Two parallel steel plates, each 5 mm thick, flank the boom of a lift arm. Where they pass below the boom there is nothing between them, and tightening a bolt would pull them together. This part prevents that.

- The plates' inner faces are 100 mm apart. Both plates are welded to the boom, a rolled tube 100 mm wide, before this part goes in.
- An M10 bolt passes through 11 mm holes in both plates and through the part, and clamps with about 25 kN.
- At two of the four places the bolt's axis runs only 12 mm below the boom's flat underside.
- The part is put in from below while the bolt is pushed through.
- Four per machine, 320 a year, indoors.

Everything here points to a length of stock tube, sawn to fit its gap: it needs no tooling, and two square cuts finish it.

A full 100 mm would leave no play. The boom's width sets the gap, and a rolled tube of this size may be 0.8 mm over or under, so a part of that length may not go in between the welded plates. No other fixed length serves either: one that enters the narrowest gap, 99.2 mm, is at least 1.6 mm short in the widest. Before sawing, measure the gap at each place and cut the part 0.1 to 0.3 mm shorter; the bolt closes the rest. The program draws it 99.8 mm long, for a gap of exactly 100 mm.

The boom allows a radius below 12 mm. I take tube of 20 mm outside diameter, which leaves 2 mm under the boom for paint and for plates that sit slightly off.

The wall is 4 mm, so the bore is 12 mm. That lets an M10 bolt through easily, and the whole end face lands outside the plates' 11 mm holes. The section is 201 mm², so 25 kN presses it with 124 MPa, about half the yield of S235. A 2 mm wall would have 113 mm² and see 221 MPa, too near the 235 MPa limit.

The part in CadQuery (millimetres):

```python
"""Brace spacer."""

import cadquery as cq

BOOM_W = 100
SPACER_TUBE = (20, 4)
SPACER_PLAY = 0.2  # BOOM_W is the nominal gap; each piece is sawn 0.1 to 0.3 shorter than its own gap, measured after welding


def spacer(tube, length):
    return cq.Workplane("XY").circle(tube[0] / 2).circle(tube[0] / 2 - tube[1]).extrude(length)


def make_brace_spacer():
    return spacer(SPACER_TUBE, BOOM_W - SPACER_PLAY)


result = make_brace_spacer()
```
